Twelve times a year we need the piece that joins a soft twisting tube to its spindle. Take the rear face as datum: an 8 mm spacer on the bearings' inner ring bears there, and a fixed housing 40 mm across lies 1 mm behind. The spindle has a 5.99 mm journal and a head 10 mm across, 1.6 mm thick, with flats 8 mm apart; the head's underside must lie 3 mm ahead of the datum, and it's bonded in. An M3 screw in the spindle's rear end, set at 0.15 N m, clamps the cap, spacers and bearings' inner rings together with about 250 N. The tube's closed end is a hexagon 36 mm across corners, and its last 2 mm, from 6 to 8 mm ahead of the datum, are held and bonded. The tube pulls with up to 44 N and turns the spindle. The next cap's axis is 55 mm away.

The tube's twist has to reach the spindle without slip, so both joints are keyed as well as bonded: a hexagonal socket 36.2 mm across corners and 2 mm deep for the tube, and a flatted pocket with 0.2 mm play a side for the spindle's head. The head rests on a 3 mm hub, which is squeezed against the spacer. The screw's 250 N put about 14 MPa on the ring between the 6.4 mm hole and the spacer's 8 mm edge, roughly a third of ABS's yield strength.

Outside, the cap is a hexagon with 6 mm corner radii, 39 mm across, so it stays within the housing's 40 mm and has about 1.5 mm of wall at the socket's corners. It is 8 mm high. Between hub and rim it's hollowed down to a 1.2 mm floor, and six 1.3 mm spokes carry the tube's end.

It's an ABS filament print, socket upward, so the pockets and the socket need no support.

The model, in CadQuery:

```python
"""Cap. Turns with the tube, whose closed end is bonded into its hexagonal socket."""

import cadquery as cq

PRINT_PLAY = 0.2  # a side, where a piece sits in a printed recess
GLUE_GAP = 0.1
LEAD_IN = 0.4
RIB_W = 1.3
BEARING_BORE = 6
CAP_R, CAP_CORNER, CAP_H = 20.5, 6, 8
CAP_SOCKET, CAP_HUB, CAP_FLOOR, CAP_POCKET_R = 2, 3, 1.2, 16.5
SPINDLE_HEAD_D = 10
SPINDLE_HEAD_W = 8
SIDES = 6
TUBE_R = 18


def flatted(d, width, play=0):
    """A round section with two flats, `width` apart along y."""
    return cq.Sketch().circle(d / 2 + play).rect(2 * d, width + 2 * play, mode="i")


cap = (
    cq.Workplane("XY")
    .polygon(SIDES, 2 * CAP_R)
    .extrude(CAP_H)
    .edges("|Z")
    .fillet(CAP_CORNER)
    .faces("<Z")
    .edges()
    .chamfer(LEAD_IN)
    .faces(">Z")
    .workplane(origin=(0, 0, CAP_H))
    .polygon(SIDES, 2 * (TUBE_R + GLUE_GAP))
    .cutBlind(-CAP_SOCKET)
)
socket_rim = cap.faces(">Z").val().innerWires()[0].Edges()
cap = cap.newObject(socket_rim).chamfer(LEAD_IN)
cap = (
    cap.faces(">Z")
    .workplane(origin=(0, 0, CAP_H))
    .hole(BEARING_BORE + 2 * PRINT_PLAY)
)

spindle_head = (
    cq.Workplane("XY", origin=(0, 0, CAP_HUB))
    .placeSketch(flatted(SPINDLE_HEAD_D, SPINDLE_HEAD_W, PRINT_PLAY))
    .extrude(CAP_H)
)
cap = cap.cut(spindle_head)

# ribbed under the socket
floor = cq.Workplane("XY", origin=(0, 0, CAP_FLOOR))
pockets = (
    floor.polygon(SIDES, 2 * CAP_POCKET_R)
    .circle(SPINDLE_HEAD_D / 2 + PRINT_PLAY + RIB_W)
    .extrude(CAP_H)
)
rib = cq.Workplane("XY", origin=(0, 0, CAP_FLOOR)).box(
    2 * TUBE_R, RIB_W, CAP_H, centered=(True, True, False)
)
for angle in (0, 60, 120):
    pockets = pockets.cut(rib.rotate((0, 0, 0), (0, 0, 1), angle))

result = cap.cut(pockets)
```
